On each side of a four-wheeled robot two suspension arms swing side by side about this part, a few degrees each way, in spray and dirt. It spans two aluminium plates, each 4.76 mm thick with a 12 mm hole, whose facing sides stand 66 mm apart; an M8 bolt runs through everything and clamps the plates with flanges wider than the holes. The arms sit at 16.5 and 49.5 mm from the first plate on plain bushes of 20.02 mm bore, and each can press with 0.85 kN and add a tipping moment of 42 N·m. The yearly need is 80.

Bushes run directly on this part, in the wet, so I turn it from stainless 303, which needs no plating on its running face and machines freely.

The journal is 19.97 mm, 0.05 under the bushes' bore, and exactly 66 mm long, so its shoulders set the distance between the plates. An 11.97 mm spigot at each end locates in the plate's hole. It stops 0.3 mm short of the outer face, so the bolt's flange clamps the plate against the shoulder and not the end of the spigot. The bore is 8.2 mm for the M8 bolt.

Adding the worst moments in full, 0.85 kN × 16.5 mm + 42 N·m = 56 N·m. The hollow journal has a modulus of 760 mm³, so it sees about 74 MPa. With both arms loaded, a spigot carries at most 0.85 + 2 × 42 / 66 = 2.1 kN on 60 mm², or 35 MPa in shear.

The part in build123d (millimetres):

```python
"""Pivot shaft."""

from build123d import *

PLATE = 4.76
LEAD = 0.5
LANE = 33  # width of one swing arm on the pivot shaft
PIVOT_D, PIVOT_SPIGOT, PIVOT_BORE = 20, 12, 8.2


def half_section(*corners):
    """The section of a turned piece about z. A corner is (diameter, z) or (diameter, z, chamfer)."""
    at = [Vector(c[0] / 2, c[1]) for c in corners]
    points = []
    for k, corner in enumerate(corners):
        near = (at[k - 1], at[(k + 1) % len(at)])
        points += [at[k] + (p - at[k]).normalized() * corner[2] for p in near] if len(corner) > 2 else [at[k]]
    with BuildSketch(Plane.XZ) as section:
        Polygon(*points, align=None)
    return section.sketch


d, spigot, inner, outer = PIVOT_D - 0.03, PIVOT_SPIGOT - 0.03, 0.3 - PLATE, 2 * LANE + PLATE - 0.3
with BuildPart() as shaft:
    revolve(half_section((PIVOT_BORE, inner), (spigot, inner, LEAD), (spigot, 0), (d, 0, LEAD), (d, 2 * LANE, LEAD), (spigot, 2 * LANE), (spigot, outer, LEAD), (PIVOT_BORE, outer)), Axis.Z)

result = shaft.part
```
